- One of three arms that carry a Mars probe inside its entry cone. It points outward and back, at 45° to the probe's axis.
- Inner end (datum): a flat seat on an 11 mm wide titanium rib, with an M6 hole threaded 10.5 mm deep.
- Outer end: a 13 g block whose face stands 30.5 mm from the seat, with a 6 mm bore 7 mm deep.
- The cone's wall runs parallel, 9.5 mm from the arm's axis.
- Impact: 60,000 g along the probe's axis, at -80 °C. Afterwards the arm may be bent, but must not come off.
- Twelve a year.

At 60,000 g the block and the arm's own 13 g put about 300 N m on the seat. A grade 2 bar that stays elastic would need some 22 mm of diameter for that, and 33 mm with its own added weight; the cone leaves 19. Even Ti-6Al-4V would need some 17 mm, on a rib 11 mm wide. So the arm has to bend without breaking, and ductile grade 2 titanium suits that.

It is turned from bar. The body is 11 mm thick, with a 9 mm neck over the first 8 mm, so the bend starts there and not at the block.

The M6 stud, 9 mm long, only places the arm; its 4.6 mm relief would snap. A 1.2 mm bevel round the foot makes room for a weld to the rib, which has to carry the load. It must run all round and right through to the stud, with a fillet 1 mm wide that reaches 3 mm up the neck. That makes it half as strong again as the neck; filling the bevel alone would give only 60% of the neck's strength, and the foot would tear first. At the far end a 6 mm spigot enters the block. Two flats 5 mm apart on it take a spanner, and leave the block's adhesive some room.

That the arm stays on is not shown. The neck yields right through at some 33 N m, perhaps twice that when cold and struck fast, so it folds and does not hold. With 5 mm of it free above the weld, it reaches the 20% stretch that grade 2 guarantees at about 13°, and nothing on the arm stops it there. Before the twelve are made, one must be welded to a rib, with its block on, and shot at 60,000 g and -80 °C for as long as the landing lasts. If the neck tears, this arm can't be used.

The model, in CadQuery:

```python
"""Tine. Its stud only places it. It is welded to the rib, so that the impact bends it in the neck and not at the stud."""

import cadquery as cq

EDGE, LEAD = 0.3, 0.5  # broken edges, lead-ins
RELIEF_W = 2
TINE_D = 11
TINE_NECK_D = 9
TINE_NECK_L = 8
TINE_STUD = 9
TINE_SPIGOT_D = 6
TINE_SPIGOT_L = 6
TINE_L = 30.5
TINE_FLATS = 5  # for a spanner
TINE_BEVEL = 1.2

TINE_SPIGOT_R = TINE_SPIGOT_D / 2 - 0.02
TINE_TOP = TINE_L + TINE_SPIGOT_L

TINE_PROFILE = [
    (0, -TINE_STUD),
    (3 - 0.7, -TINE_STUD),
    (3, -TINE_STUD + 0.7),
    (3, -RELIEF_W),
    (2.3, -RELIEF_W),
    (2.3, 0),
    (TINE_NECK_D / 2 - TINE_BEVEL, 0),
    (TINE_NECK_D / 2, TINE_BEVEL),
    (TINE_NECK_D / 2, TINE_NECK_L),
    (TINE_D / 2, TINE_NECK_L + 1),
    (TINE_D / 2, TINE_L - EDGE),
    (TINE_D / 2 - EDGE, TINE_L),
    (TINE_SPIGOT_R, TINE_L),
    (TINE_SPIGOT_R, TINE_TOP - LEAD),
    (TINE_SPIGOT_R - LEAD, TINE_TOP),
    (0, TINE_TOP),
]

tine = cq.Workplane("XZ").polyline(TINE_PROFILE).close().revolve(360, (0, 0, 0), (0, 1, 0))

flats = (
    cq.Workplane("XY", origin=(0, 0, TINE_L))
    .rarray(1, TINE_FLATS + TINE_D / 2, 1, 2)
    .rect(TINE_D, TINE_D / 2)
    .extrude(TINE_SPIGOT_L)
)

result = tine.cut(flats)
```
